One body serves four ball-screw actuators in a walking aid. Datum: screw axis and belt-side face; "along" points toward the motor.

- Two 6 × 19 × 6 bearings end 13.5 mm up. An M22 × 1 guide tube clamps their outer rings through a 2 mm shim, 20.9 mm across.
- A 22 mm motor stands parallel, 25 mm along, with its face 4 mm up. Two M3 screws sit crosswise on a 17 mm circle. It slides ±0.6 mm to tighten the belt.
- Pivot pins with 7 × 3 mm spigots and M4 screws sit on end faces at −22 and +48 mm, 8 mm up.
- Or fork plates on both sides: M4 at −15.5 mm (11 up) and +11.5 mm (5 up).
- Covers: M3 below at −16.5 mm, ±8 across; M3 above at 42 mm, ±9 across.
- Width at most 29 mm.
- 730 N along the screw, both ways.
- 240 a year.

Belt tension and screw thrust both depend on two parallel bores, so I mill one solid block of 7075 and cut bearing seat, tube thread and motor pocket in one set-up.

The block is 28 mm wide and 21 mm high. That leaves 3 mm beside the tube's thread, 2.8 beside the motor, and about 2.2 between the tube's thread and the motor's pocket.

The 19 mm seat stops on a 1.5 mm lip. In thrust the lip shears over π × 19 × 1.5 = 90 mm², so 730 N gives 8 MPa. The seat ends at 13 mm, and the outer rings stand 0.5 mm proud. The shim then bears on them alone and not on the block.

The motor's pocket and its screw holes are slots, 1.2 mm longer than wide, for the belt. Both ends have the spigot seats and both sides the fork threads, so the same block hangs either way. The side holes are drilled in a jig.

CAD program (CadQuery, mm):

```python
"""Actuator block."""

import math
import cadquery as cq

PITCH = {2: 0.4, 2.5: 0.45, 3: 0.5, 4: 0.7, 5: 0.8, 6: 1}
CLEAR = {2: 2.4, 2.5: 2.9, 3: 3.4, 4: 4.5, 5: 5.5, 6: 6.6}
BELT_PITCH = 2
SCREW_BELT = (36, 14, 51)


def pitch_radius(teeth):
    return teeth * BELT_PITCH / math.tau


def centres(large, small, belt):
    """The distance at which a belt of so many teeth lies taut on two pulleys."""
    step, far = pitch_radius(large) - pitch_radius(small), belt
    for _ in range(20):
        slant = math.asin(step / far)
        far = ((belt - (large + small) / 2) * BELT_PITCH - 2 * slant * step) / (2 * math.cos(slant))
    return far


BELT_TAKE_UP = 0.6
BLOCK_W, BLOCK_Y, BLOCK_T, TRUNNION_Z = 28, (-22, 48), 21, 8
SLIM_MOTOR_Y, SLIM_MOTOR_D, SLIM_MOTOR_Z, SLIM_MOTOR_PCD = centres(*SCREW_BELT), 22, (4, 50), 17
SCREW_SHOULDER = 13.5
TUBE_OD = 22
SHIM_GAP, TUBE_THREAD_END = 0.5, 14.8  # the outer rings stand so far proud of their seat, so that the shim bears on them alone
TRUNNION_SPIGOT = (7, 3)
BELT_COVER_SCREWS = [(-8, -16.5), (8, -16.5)]
FORK_SCREWS = [(-15.5, 11), (11.5, 5)]
SLEEVE_SCREWS = [(-9, 42), (9, 42)]


def taken_up(workplane, width):
    """The slot in which a motor or its screw slides to tighten a belt."""
    return workplane.slot2D(width + 2 * BELT_TAKE_UP, width, 90)


def tapped(body, points, d, depth, way):
    """Blind threads, with the core drilled on for 2.5 pitches."""
    core, spare = d - PITCH[d], 2.5 * PITCH[d]
    drill = (
        cq.Workplane("XZ")
        .polyline([
            (0, 0),
            (d / 2, 0),
            (d / 2, depth),
            (core / 2, depth),
            (core / 2, depth + spare),
            (0, depth + spare + 0.3 * core),
        ])
        .close()
        .revolve(360, (0, 0, 0), (0, 1, 0))
        .solids()
        .val()
    )
    for point in points:
        body = body.cut(drill.moved(cq.Plane(origin=point, normal=way).location))
    return body


block = (
    cq.Workplane("XY", origin=(0, sum(BLOCK_Y) / 2, 0))
    .box(BLOCK_W, BLOCK_Y[1] - BLOCK_Y[0], BLOCK_T, centered=(True, True, False))
    .edges("|Z")
    .fillet(6)
)

for d, floor in [
    (TUBE_OD, TUBE_THREAD_END),  # M22 x 1
    (TUBE_OD - 1, SCREW_SHOULDER - SHIM_GAP),
    (19, 1.5),
    (15.5, 0),
]:
    block = block.cut(cq.Workplane("XY", origin=(0, 0, floor)).circle(d / 2).extrude(BLOCK_T - floor))

motor = cq.Workplane("XY", origin=(0, SLIM_MOTOR_Y, 0))
block = (
    block
    .cut(taken_up(motor.workplane(offset=SLIM_MOTOR_Z[0]), SLIM_MOTOR_D + 0.4).extrude(BLOCK_T - SLIM_MOTOR_Z[0]))
    .cut(motor.circle(6 / 2).extrude(SLIM_MOTOR_Z[0]))
)
for x in (SLIM_MOTOR_PCD / 2, -SLIM_MOTOR_PCD / 2):
    screw = cq.Workplane("XY", origin=(x, SLIM_MOTOR_Y, 0))
    block = block.cut(taken_up(screw, CLEAR[3]).extrude(SLIM_MOTOR_Z[0]))

block = tapped(block, [(x, y, 0) for x, y in BELT_COVER_SCREWS], 3, 6, (0, 0, 1))
block = tapped(block, [(x, y, BLOCK_T) for x, y in SLEEVE_SCREWS], 3, 7, (0, 0, -1))

for end, inside in zip(BLOCK_Y, (0, SLIM_MOTOR_Y)):
    trunnion = cq.Workplane("XZ", origin=(0, end, TRUNNION_Z))
    block = (
        block
        .cut(trunnion.circle(4 / 2).extrude(end - inside))
        .cut(trunnion.circle(TRUNNION_SPIGOT[0] / 2).extrude(math.copysign(TRUNNION_SPIGOT[1] + 0.3, end)))
    )

for side in (1, -1):
    block = tapped(block, [(side * BLOCK_W / 2, y, z) for y, z in FORK_SCREWS], 4, 6.6, (-side, 0, 0))

result = block
```
